A pinion shaft needs a housing for its two 6004 bearings (20 x 42 x 12 mm). The housing is mounted on a base plate 10 mm thick. Let the plate's inner face be zero, with plus pointing outward to the belt side.

The plate has a bore of 56.4 mm and four M6 threads on a 70 mm circle. Inside it lies a machine wall with a 70 mm hole; on one of the three drives there is a shelf instead, at -40 mm, with a hole of only 50 mm. The pinion's middle is at -65 mm and the belt's at +39. On the shaft the inner rings are held between a collar at -38 and a circlip at +18.

At its peak the pinion takes 2,800 N across the shaft and, from its helical teeth, 920 N along it in either direction. Wood dust is everywhere, but the bearings are sealed. The yearly need is 180.

The pinion overhangs, so its bearing must sit as near to it as the collar allows. That calls for a sleeve reaching inward through plate and wall. Its bearings' middles lie at -32 and +12, 44 mm apart, with the pinion 33 mm beyond. From the teeth the inner bearing then takes 2,800 x 77 / 44 = 4.9 kN at peak, or about 5.0 with the tilt from the force along the shaft. That is a 6004's whole static rating.

I turn it from C45 bar, with a body 56 mm in diameter and 56 mm long over all. The flange, 84 mm across and 8 thick, rests on the plate's outer face and has four 6.6 mm holes.

Each end has a seat of 42.02 mm, 12 mm deep; the outer rings slide in and are held with retaining compound. Between the seats the bore narrows to 36 mm. Its two shoulders take the axial force, one for each direction. The wall round the bearings is 7 mm thick, and small chamfers lead the rings in.

The part in build123d (millimetres):

```python
"""Bearing sleeve."""

from build123d import *

BASE_T = 10
BALL_6004 = (20, 27, 42, 12)
SLEEVE_D, SLEEVE_FLANGE, SLEEVE_PCD, SLEEVE_Z, SLEEVE_BORE = 56, 84, 70, (-38, 18), 36
SLEEVE_SEAT = BALL_6004[2] + 0.02
CLEAR = {3: 3.4, 4: 4.5, 5: 5.5, 6: 6.6, 8: 9, 10: 11, 12: 13.5}


def bore(places, d, depth):
    with Locations(*places):
        Cylinder(d / 2, depth, align=(Align.CENTER, Align.CENTER, Align.MAX), mode=Mode.SUBTRACT)


def turned(outline):
    """A solid of revolution about z, from (radius, z)."""
    with BuildPart(mode=Mode.PRIVATE) as part:
        with BuildSketch(Plane.XZ):
            Polygon(*outline, align=None)
        revolve(axis=Axis.Z)
    return part.part


SLEEVE_BOLTS = [Rot(0, 0, 45 + 90 * k) * Pos(SLEEVE_PCD / 2, 0, SLEEVE_Z[1]) for k in range(4)]

(low, high), seat, wide = SLEEVE_Z, SLEEVE_SEAT / 2, BALL_6004[3]
outside = [(SLEEVE_D / 2 - 1, low), (SLEEVE_D / 2, low + 1), (SLEEVE_D / 2, BASE_T), (SLEEVE_FLANGE / 2, BASE_T), (SLEEVE_FLANGE / 2, high - 0.5), (SLEEVE_FLANGE / 2 - 0.5, high)]
inside = [(seat + 0.5, high), (seat, high - 0.5), (seat, high - wide), (SLEEVE_BORE / 2, high - wide), (SLEEVE_BORE / 2, low + wide), (seat, low + wide), (seat, low + 0.5), (seat + 0.5, low)]
with BuildPart() as part:
    add(turned(outside + inside))
    bore(SLEEVE_BOLTS, CLEAR[6], high - BASE_T)

result = part.part
```
